Design the floating front wall of a round 2.7 kg cleaning robot that runs into furniture at 0.35 m/s; it moves back 4 mm and must work two lever switches. From the robot's centre on the floor, x forward: a strip closes it from below at z = 16, with six 2.2 mm screws at radius 148.3, at 14°, 48° and 84° to each side, in spigots 6.4 mm across and 1.5 mm high. A crown is glued on at z = 72, and its infrared window hangs down to z = 56 across y = ±62. Each switch's pair of holes is centred on (112.5, ±57), z = 22 to 28.4, facing 27° outward; they trip with the lever pressed to 10 mm from the holes and are home at 7.7 mm. Stop lugs stand at radius 145.6, ±27°, z = 16.3 to 18.3. The outside may reach radius 156. Yearly need: 60,000.

The wall has to be light, tough and exact at the switches. I mould it in ABS as a half ring, 3.1 mm thick at the foot and 1.9 mm at the top. The taper lets it leave the mould and puts material where it meets the stops.

Two shelves, 2.2 mm thick, reach in from the wall at the switches' middle height. They end 11.9 mm from the switches' holes, so a switch trips after 1.9 mm of movement along its own line, or 2.1 mm straight back. The foot's inner face is at radius 149.5, which meets the lugs after 3.9 mm along that line. The lever is then at 8.0 mm, still 0.3 mm short of home. The strip's guide pegs stop the bumper just before that, and the lugs take over if the pegs give in a hard blow.

Six bosses, 5 mm across, carry the screws. A shallow 6.5 mm recess at each foot receives the strip's spigot and leaves about 1 mm of outer skin. The top edge is cut out 124.6 mm wide for the window, 0.3 mm clear on each side.

The model, in OpenSCAD:

```openscad
// Bumper.

$fn = 96;
eps = 0.01;

DRAFT = 0.6;
PLAY = 0.3;
SMALL_PILOT = 1.75;
BUMPER_R = 152;
BUMPER_Z = [16, 72];
BUMPER_FOOT_R = 152.6;
BUMPER_INNER_R = [149.5, 150.1];  // at its foot and at its top
VISOR_Y = 62;  // infrared window
VISOR_Z = 56;
STRIP_SPIGOT = [6.4, 17.5];
BUMPER_BOSS_R = 148.3;
BUMPER_BOSS_TOP = 27.5;
BUMPER_ANGLES = [14, 48, 84];
SWITCH_AT = [112.5, 57];
SWITCH_Z = 22;
SWITCH_T = 6.4;
SWITCH_FACING = 27;
SHELF_GAP = 11.9;  // the bumper's shelf stands this far from the switch's holes
SHELF_T = 2.2;
SHELF_Z = SWITCH_Z + (SWITCH_T - SHELF_T) / 2;

low = BUMPER_Z[0];
high = BUMPER_Z[1];

// Each part on the left, then its twin on the right.
module both() {
    children();
    mirror([0, 1, 0]) children();
}

module at_bumper_screws() {
    both()
        for (angle = BUMPER_ANGLES)
            translate([BUMPER_BOSS_R * cos(angle), BUMPER_BOSS_R * sin(angle), 0])
                children();
}

// A round pin or hole from start up to end, narrowing by the draft on its way.
module drafted_disc(d, start, end, draft = DRAFT) {
    translate([0, 0, start])
        cylinder(h = end - start, r1 = d / 2, r2 = d / 2 - (end - start) * tan(draft));
}

module ring() {
    rotate_extrude($fn = 360)
        polygon([
            [BUMPER_INNER_R[0], low],
            [BUMPER_FOOT_R, low],
            [BUMPER_R, high],
            [BUMPER_INNER_R[1], high]
        ]);
}

module front_half() {
    inset = (high - low) * tan(DRAFT);
    rotate([90, 0, 0])
        linear_extrude(400, center = true)
            polygon([
                [0, low - 1],
                [200, low - 1],
                [200, high + 1],
                [inset, high + 1],
                [inset, high],
                [0, low]
            ]);
}

module visor_window() {
    top = VISOR_Y + PLAY;
    bottom = top - (high - VISOR_Z) * tan(DRAFT);
    translate([100, 0, 0])
        rotate([90, 0, 90])
            linear_extrude(100)
                polygon([
                    [-bottom, VISOR_Z],
                    [bottom, VISOR_Z],
                    [top, high],
                    [top, high + eps],
                    [-top, high + eps],
                    [-top, high]
                ]);
}

// They press the switches' levers. A blow from the front trips both, one from a side only the switch of that side.
module shelves() {
    both()
        translate([SWITCH_AT[0], SWITCH_AT[1], SHELF_Z])
            rotate([0, 0, SWITCH_FACING])
                translate([SHELF_GAP, 2.4, 0])
                    cube([24.3 - SHELF_GAP, 9.4 - 2.4, SHELF_T]);
}

module bumper() {
    difference() {
        union() {
            difference() {
                intersection() {
                    ring();
                    front_half();
                }
                visor_window();
            }
            at_bumper_screws() drafted_disc(5, low, BUMPER_BOSS_TOP);
            shelves();
        }
        at_bumper_screws() {
            translate([0, 0, low - eps])
                cylinder(h = STRIP_SPIGOT[1] - low + eps, d = STRIP_SPIGOT[0] + 0.1);
            drafted_disc(SMALL_PILOT + 0.1, low, BUMPER_BOSS_TOP - 1, 0.52);
        }
    }
}

bumper();
```
